- Holds the inner end of a drone's rotor arm between the two plates of the hub, and lets the arm be released from above.
- Datum: the arm's axis, at the middle of the joint; x outward, z up.
- Arm: a 40 mm round aluminium tube that starts at x = -28. It has a 4.1 mm hole in its top at x = 0.
- Plates: 3 mm thick, with inner faces at z = ±22. Both have 4.5 mm holes at (±21, -20.5) and (±21, 24), and 5.07 mm reamed holes at (0, -20.5) and (0, 23). The upper plate has an M4 thread at (0, 0).
- Another part stands at y = -26.4, and the hub's outer wall at x = 34.
- Load: 265 N upward on the arm, 785 mm out from the datum.
- 600 a year, for outdoor use.

The arm brings 265 N x 785 mm = 208 N m. Over the 47 mm between the plates' middles, that is 4.4 kN a face. Screws in clearance holes would slip under it, so two 5 mm dowels a face carry it.

The block is a 56 mm slice of 6061 extrusion, 44 mm high to fill the gap between the plates. Its bore is 40.1 mm. Only 2 mm of metal is left above and below the tube, where the plates back it up.

It is slit on the +y side, which is wider, at 28 mm, to take two M4 pinch screws. They pass the upper half freely and thread into the lower half, so they are worked from above. The other side stops at 25.5 mm, 0.9 mm short of the neighbour, and has blind M4 threads from both faces. An upright 4.1 mm hole lets the root screw reach the tube. The slit is cut last, so that the bore stays round while it is machined.

The part in build123d (millimetres):

```python
"""Root block. Clamps the arm tube: the two screws of its slit side come down through the upper plate."""

from build123d import *

PITCH = {3: 0.5, 4: 0.7, 5: 0.8, 6: 1.0, 12: 1.75}       # ISO metric coarse
CLEAR = {3: 3.4, 4: 4.5, 5: 5.5, 6: 6.6}                 # clearance holes
DRILL_PAST = 2.5                                 # pitches of tap drill beyond a blind thread
SOCKET_D = 40.1
CLOCK_D = 4
CLOCK_PLAY, PIN_PRESS = 0.1, 0.03
BLOCK_L, BLOCK_Y, BLOCK_H = 56, (-25.5, 28), 44  # root block, slit on its wider side
BLOCK_SCREWS, BLOCK_PINCH = ([(x, y) for x in (-21, 21)] for y in (-20.5, 24))
BLOCK_TAP = 8.5
BLOCK_DOWELS, DOWEL_D, DOWEL_L = [(0, -20.5), (0, 23)], 5, 8     # carry the arm's moment, 4.4 kN a face, into the plates
SLIT_W = 1.5
PLATE_T = 3
UP = (Align.CENTER, Align.CENTER, Align.MIN)
CUT = Mode.SUBTRACT


def rod(d, start, end, mode=Mode.ADD):
    """A cylinder from start to end."""
    way = Vector(end) - Vector(start)
    with Locations(Plane(origin=start, z_dir=way)):
        Cylinder(d / 2, way.length, align=UP, mode=mode)


def block(x, y, z, mode=Mode.ADD):
    """A box between two values on each axis."""
    with Locations((min(x), min(y), min(z))):
        Box(abs(x[1] - x[0]), abs(y[1] - y[0]), abs(z[1] - z[0]), align=Align.MIN, mode=mode)


def hole(d, at, way, depth):
    rod(d, at, Vector(at) + Vector(way) * depth, CUT)


def tapped(d, at, way, depth):
    """A blind metric thread, with its tap drill running on."""
    hole(d, at, way, depth)
    hole(d - PITCH[d], at, way, depth + DRILL_PAST * PITCH[d])


DOWEL_SEAT = DOWEL_L - PLATE_T + 0.5

with BuildPart() as p:
    block((-BLOCK_L / 2, BLOCK_L / 2), BLOCK_Y, (-BLOCK_H / 2, BLOCK_H / 2))
    hole(SOCKET_D, (-BLOCK_L / 2, 0, 0), (1, 0, 0), BLOCK_L)
    chamfer(p.edges().filter_by(GeomType.CIRCLE), 0.5)
    for s in (-1, 1):
        for x, y in BLOCK_SCREWS:
            tapped(4, (x, y, s * BLOCK_H / 2), (0, 0, -s), BLOCK_TAP)
        for x, y in BLOCK_DOWELS:
            hole(DOWEL_D - PIN_PRESS, (x, y, s * BLOCK_H / 2), (0, 0, -s), DOWEL_SEAT)
            hole(DOWEL_D - 0.2, (x, y, s * BLOCK_H / 2), (0, 0, -s), DOWEL_SEAT + 1.5)
    for x, y in BLOCK_PINCH:
        hole(CLEAR[4], (x, y, 0), (0, 0, 1), BLOCK_H)
        hole(4, (x, y, 0), (0, 0, -1), BLOCK_H)
    block((-BLOCK_L, BLOCK_L), (0, BLOCK_Y[1]), (-SLIT_W / 2, SLIT_W / 2), CUT)
    hole(CLOCK_D + CLOCK_PLAY, (0, 0, 0), (0, 0, 1), BLOCK_H)

result = p.part
```
